Holds a touch screen against its seal from behind, inside the head of a service robot.

Take the middle of the screen's back as datum. The screen is 102 by 166 mm and stiff. Two plastic bosses, 6 mm across, stand 95 mm from the middle on the long axis, and end level with the screen's back. They are cored for 2.9 mm tapping screws. A connector sticks out of the back from 22 mm off the long axis outward, and its cable must stay reachable. The seal pushes back with about 50 N, and a firm finger adds 30 N. Behind there is more than 50 mm of free room. Dry, at room temperature. One per robot, 2,000 robots a year.

Boss ends and screen back lie in one plane, so a flat strip across both is enough, with no bends.

The load is 80 N. The two ends share the seal's 50 N, but a finger may press close to one of them, which then takes up to 25 + 30 = 55 N. Because the screen is stiff, the strip bears mainly at the screen's edges, 83 mm from the middle and 12 mm short of the screws. That bends it with at most 55 × 12 = 660 N mm. A strip 24 mm wide and 2 mm thick has 16 mm³, so the stress is at most 41 MPa, low for DC01.

The 24 mm width ends 12 mm from the long axis, 10 mm short of the connector. The length is 204 mm, which leaves 7 mm beyond each hole's centre. The holes are 3.4 mm for the 2.9 mm screws, so the strip drops on without forcing the plastic bosses sideways.

It is laser cut, tumbled so that no burr marks the screen or a cable, and zinc plated.

The model, in FreeCAD:

```python
"""Screen clamp."""

import FreeCAD as App
import Part
from FreeCAD import Vector

SHEET = 2
SCREEN_BOSS_Y = 95
CLEAR = {3: 3.4, 4: 4.5, 5: 5.5, 6: 6.6}  # ISO 273 clearance holes


def pair(half, middle=0):
    return (middle - half, middle + half)


def make_screen_clamp():
    y0, y1 = pair(SCREEN_BOSS_Y + 7)
    clamp = Part.makeBox(24, y1 - y0, SHEET, Vector(-12, y0, -SHEET))
    corners = [e for e in clamp.Edges if e.BoundBox.ZLength > SHEET / 2]
    clamp = clamp.makeFillet(4, corners)
    holes = [Part.makeCylinder(CLEAR[3] / 2, SHEET + 2, Vector(0, y, -SHEET - 1)) for y in pair(SCREEN_BOSS_Y)]
    return clamp.cut(holes)


result = make_screen_clamp()
Part.show(result)
```
